A depth camera looks out through the front shell of a cleaning robot. This piece covers the opening, keeps splashes out and survives being bumped and wiped.
- Seat in the shell: an upright oblong with half-round ends, 38.4 by 156.4 mm at its floor, 3 mm below the shell's face. Its sides open outward at 45 degrees.
- Opening in the seat's floor: 26 by 130 mm. The camera stands behind it.
- The view must not be distorted anywhere over the opening.
- It is fitted from outside and stays for the machine's life.
- Wiped daily with detergent; hands, bags and trolleys knock against the front.
- 4,000 pieces a year.

The camera needs a flat, see-through pane that doesn't shatter, so I choose polycarbonate, with a dark tint. The tint is a dye that lets the camera's near infrared light through, at both 850 and 940 nm, which suits most depth cameras; carbon black would blind it. Moulding gives the finished outline in one step, and its parallel faces don't bend the view.

Bare, the pane wouldn't last the machine's life: polycarbonate is soft, so daily wiping scratches it and clouds the view, and alkaline detergents attack it. So its outer face and edge get a siloxane hard coat, 5 to 10 µm thick, which is much harder and stands up to diluted detergent. The inner face, which nobody wipes, stays bare for the adhesive.

The pane is 38 by 156 mm with half-round ends, which leaves 0.2 mm of play all round in the seat. It overlaps the opening by 6 mm at the sides and 13 mm at the ends. That ledge takes the adhesive and keeps it out of the view.

At 2 mm thick, its face lies 1 mm below the shell's. A flat object that meets the front touches the shell first. The edge leans by 3 degrees, so the pane leaves its mould easily. There are no holes, clips or ribs, since any of them would stand in the camera's view or open a way for water.

The part in CadQuery (millimetres):

```python
"""Front window."""

import math
import cadquery as cq

WINDOW_W = 38
WINDOW_H = 156


def tan(angle):
    return math.tan(math.radians(angle))


def outline(plane, grow=0):
    """The window's outline with its round ends, moved outward by grow."""
    r = WINDOW_W / 2 + grow
    y = (WINDOW_H - WINDOW_W) / 2
    d = r * math.sqrt(0.5)
    return (
        plane.moveTo(r, -y)
        .lineTo(r, y)
        .threePointArc((d, y + d), (0, y + r))
        .threePointArc((-d, y + d), (-r, y))
        .lineTo(-r, -y)
        .threePointArc((-d, -y - d), (0, -y - r))
        .threePointArc((d, -y - d), (r, -y))
        .close()
    )


# Polycarbonate, tinted with a dye that passes 850 and 940 nm, without carbon black;
# siloxane hard coat, 5 to 10 microns, on the outer face (z = 2) and the edge
pane = outline(cq.Workplane("XY"))
pane = outline(pane.workplane(offset=2), -2 * tan(3)).loft(ruled=True, clean=False)

result = pane
```
